- Coloured face of a water chiller's control console. It frames the display and covers four push keys. Users touch it with wet hands and wipe it down.
- Positions in mm: x from the cabinet's left side, y up the console from its lower bend.
- The console is flat painted steel from x 88 to 397 and y 0 to 129.
- Display: 88 x 36 must stay visible, centred at x 238, y 63; the steel's opening is 90 x 38. A clear lens, 102 x 45, is stuck on over it.
- Keys: x 335.5 and 366, y 55.5 and 70.5. Their caps are 9 across, flush with the steel, and travel 0.3 at 2.6 N. Each pair stands in a window 20 wide and 35 high.
- Six post heads, 4.2 across, at x 182, 322 and 380, y 39 and 87, should be hidden.
- Quantity: 400 a year.

Wet fingers on the keys decide this part: the film runs unbroken over them, so no water gets in round a cap. It must then give by 0.3 mm at each press. I take self-adhesive PET, 0.175 mm thick. Between the 11 mm key top stuck over each cap and the edge of its 20 mm window 4.5 mm of film is free, and it stretches by only 0.3² / (2 × 4.5²) = 0.22%, which PET bears elastically.

The one opening is the display's, 88 by 36. It is 1 mm smaller all round than the opening in the steel, so the cut edge of the sheet is hidden. The lens overlaps the film by 7 mm at the sides and 4.5 mm above and below, enough to stick to.

The band is 309 mm long, the full flat width of the console. It is 78 mm high at its ends and curves in to 60 at the middle. That still covers the post heads by at least 5 mm. It is laser cut, so the curves need no die.

The model, in build123d:

```python
"""Overlay."""

from build123d import *

W = 400
T = 1.2
RELIEF = 2.5 * T
COLUMN_W = 85
HOOD_X = (COLUMN_W + W) / 2
BAND_Y, BAND_END, BAND_WAIST = 63, 78, 60
DISPLAY = (238, BAND_Y)
VIEW = (88, 36)
MEMBRANE = 0.175

x = (W - COLUMN_W) / 2 - RELIEF
with BuildPart() as overlay:
    with BuildSketch():
        with BuildLine(Pos(HOOD_X, BAND_Y)):
            for side in (-1, 1):
                ThreePointArc((-x, side * BAND_END / 2), (0, side * BAND_WAIST / 2), (x, side * BAND_END / 2))
                Line((side * x, -BAND_END / 2), (side * x, BAND_END / 2))
        make_face()
        with Locations(DISPLAY):
            Rectangle(*VIEW, mode=Mode.SUBTRACT)
    extrude(amount=MEMBRANE)

result = overlay.part
```
